- Gear element of a 59 to 1 robot reducer. Two work side by side, half a turn apart. Datum: the disc's own axis.
- Outside: sixty fixed pins of 2.996 mm on a 100 mm circle. The disc's axis circles theirs at 0.6 mm, and each circle sets the disc back one lobe.
- Centre: 5 mm rollers on a 30 mm eccentric run directly in the disc.
- Output: six rollers of 15.026 mm, with 0.03 mm of play on their pins, on a 68.5 mm circle. The pins' centres stay 0.6 mm from the holes' centres, with 0.002 mm free under load. Each hole must match its own pin's seat within 0.003 mm.
- Axial room: 22.2 mm for both discs and a 2 mm separator.
- The driving flanks may have 0.001 mm of play. The disc runs warmer than the pins' housing.
- Torque per disc: 73.5 N m, 368 N m in a stop.
- 6,000 a year.

Lobes, bore and holes are all rolling tracks, so the disc is 100Cr6, forged, hardened through and ground on every working surface.

The outline is the path of a pin's centre, set in by the pin's radius, with 59 lobes. It keeps 0.001 mm from the pins on the flanks and 0.012 mm at tips and roots, where warmth and errors can go without adding backlash, but only in part. For each K that the disc is warmer than the housing, its radius gains about 0.0006 mm, and 0.7 of that is square to the steepest flanks. At some 2.5 K these touch the pins, and the give of the contacts must take the rest.

The bore is 40 mm: the eccentric plus two rollers. The six holes are 15.026 + 2 x 0.6 - 0.03 + 2 x 0.002 = 16.2 mm: roller and twice the throw, less the roller's play on its pin, plus the free gap. They are ground in line with the pins' seats, so an error of place is shared and drops out.

Steel left: 5.5 mm from a hole to the lobes' roots and 6.1 mm to the bore. The disc is 10 mm thick, which leaves 0.2 mm of end play for the pair.

Two 4 mm timing holes flank one roller hole, so that a fitter can set the two discs opposite each other. Lobes and holes have 0.3 mm lead-ins.

CAD program (FreeCAD, mm):

```python
"""Cycloid disc."""

from math import cos, hypot, pi, radians, sin, sqrt

import FreeCAD as App
import Part
from FreeCAD import Vector

SMALL_EDGE = 0.3
RING_PINS = 60
LOBES = RING_PINS - 1
PIN_CIRCLE = 100
RING_PIN_D = 3
GRADED_PIN_D = RING_PIN_D - 0.004   # its grades all lie under size; the mesh is drawn for a middle one
THROW = 0.6
FLANK_GAP, TIP_GAP = 0.001, 0.012   # from a ring pin to the ground lobe: on the flank that drives, and at tip and root
DISC_T, DISC_BORE, DISC_HOLE = 10, 40, 16.2
TIMING_D, TIMING_ANGLES = 4, (30, -30)
CARRIER_PINS, CARRIER_CIRCLE = 6, 68.5


def polar(r, angle):
    return r * cos(radians(angle)), r * sin(radians(angle))


def chamfered_hole(d, length):
    """A through hole with both mouths chamfered, as a tool to subtract."""
    r, e = d / 2, SMALL_EDGE
    bottom = Part.makeCone(r + e, r, e)
    middle = Part.makeCylinder(r, length - 2 * e, Vector(0, 0, e))
    top = Part.makeCone(r, r + e, e, Vector(0, 0, length - e))
    return middle.multiFuse([bottom, top])


LOBE_SHIFT = (TIP_GAP - FLANK_GAP) / (1 - sqrt(1 - (2 * THROW * RING_PINS / PIN_CIRCLE) ** 2))
LOBE_POINTS = 48


def lobe_point(t, stock=0):
    """The disc's outline, t lobes on from the hollow on +x: the path of a ring pin's centre, set in by the pin's radius.
    A pin circle smaller by LOBE_SHIFT opens tips and roots more than flanks."""
    a, r, inset = 2 * pi * t / LOBES, PIN_CIRCLE / 2 - LOBE_SHIFT, GRADED_PIN_D / 2 + TIP_GAP - LOBE_SHIFT - stock
    x, y = r * cos(a) - THROW * cos(RING_PINS * a), r * sin(a) - THROW * sin(RING_PINS * a)
    nx, ny = r * cos(a) - THROW * RING_PINS * cos(RING_PINS * a), r * sin(a) - THROW * RING_PINS * sin(RING_PINS * a)
    return x - inset * nx / hypot(nx, ny), y - inset * ny / hypot(nx, ny)


outlines = []
for z, edge in ((0, SMALL_EDGE), (SMALL_EDGE, 0), (DISC_T - SMALL_EDGE, 0), (DISC_T, SMALL_EDGE)):     # a lead-in follows the lobes on each face
    lobes = []
    for k in range(LOBES):                      # from tip to tip
        curve = Part.BSplineCurve()
        curve.interpolate([Vector(*lobe_point(k - 0.5 + j / LOBE_POINTS, -edge), z) for j in range(LOBE_POINTS + 1)])
        lobes.append(curve.toShape())
    outlines.append(Part.Wire(lobes))
disc = Part.makeLoft(outlines, True, True)

holes = [chamfered_hole(DISC_BORE, DISC_T)]
for k in range(CARRIER_PINS):
    x, y = polar(CARRIER_CIRCLE / 2, k * 360 / CARRIER_PINS)
    holes.append(chamfered_hole(DISC_HOLE, DISC_T).translated(Vector(x, y, 0)))
for angle in TIMING_ANGLES:
    x, y = polar(CARRIER_CIRCLE / 2, angle)
    holes.append(chamfered_hole(TIMING_D, DISC_T).translated(Vector(x, y, 0)))

result = disc.cut(holes)
Part.show(result)
```
